To keep a plasma cleaner's 10 MHz field inside, the top of its cover, 1.2 mm DC01 and 454.6 wide inside, has to close onto the rear face of the front wall, which stands square to it. From the middle of that corner, M4 screws come through the wall 60 and 180 to either side, 10.8 below the cover, and a rivet's tail, 4.6 across, stands 3 out of the wall at the middle, 10.5 below. The cover is lowered 4 behind its place and pushed forward, the frame leaves 20 below it within 7 of the wall and 6 further back, no lifting load passes here, and 300 joints are needed a year.

What closes the corner must belong to the cover and meet the wall from behind as the cover slides forward. A folded angle does this, spot welded under the cover's top. It has the cover's own steel and gauge, 1.2 mm DC01, so the welds heat both sheets alike and one powder coat serves both; the lap itself is masked for bare contact.

The leg on the cover is 13 deep. The leg on the wall is 18: a press-in M4 nut, 7.9 across and centred 10.8 down, leaves 3.2 of sheet below it. Nuts have to be fixed, because no hand reaches behind the wall once the cover is on.

Four of them, 120 apart, pull the lap onto the wall. A fifth hole, in the middle, is there to let the rivet's tail through, which would otherwise hold the lap off. It is 7 across and, in line with the nuts, centred 0.3 lower than the tail, which leaves 0.9 above it. A hole of 5.4, like the nuts', would leave only 0.1, less than folded and welded sheet strays. At 418 long the angle runs 29 past the outer screws.

The part in OpenSCAD (millimetres):

```openscad
// Top angle. Its middle hole is for a rivet's tail.
// Drawn lying on its wall leg: the wall's rear face is z = 0 and the cover's underside y = 0.
// x runs along the corner from its middle, y down from the cover and z back from the wall.

$fn = 96;

CLINCH_HOLE = 5.4;  // hole for a press-in M4 nut
TAIL_HOLE = 7;  // clears the rivet's tail, which is 4.6 across and 0.3 off its centre
HEIGHT = 279;
COVER_T = 1.2;
LAP_W = 18;
LAP_WELD_W = 13;
LAP_TOP_L = 418;
LAP_Z = 267;
LAP_ROW = [-180, -60, 60, 180];

length = LAP_TOP_L;
inset = HEIGHT - COVER_T - LAP_Z;
stations = concat(LAP_ROW, [0]);
eps = 0.01;

function arc(center, r, from, to, steps = $fn / 4) =
    [for (i = [0 : steps])
        let (a = from + (to - from) * i / steps)
        center + r * [cos(a), sin(a)]];

// The section of a sheet folded at a right angle, inner radius t.
module folded(width, height, t) {
    bend = [2 * t, 2 * t];
    polygon(concat(
        [[0, height]],
        arc(bend, 2 * t, 180, 270),
        [[width, 0], [width, t]],
        arc(bend, t, 270, 180),
        [[t, height]]
    ));
}

// the welds are made against a flat electrode, and leave no mark outside
difference() {
    rotate([90, 0, 90])
        linear_extrude(length, center = true)
            folded(LAP_W, LAP_WELD_W, COVER_T);

    for (x = stations)
        translate([x, inset, -eps])
            cylinder(d = x == 0 ? TAIL_HOLE : CLINCH_HOLE, h = COVER_T + 2 * eps);
}
```
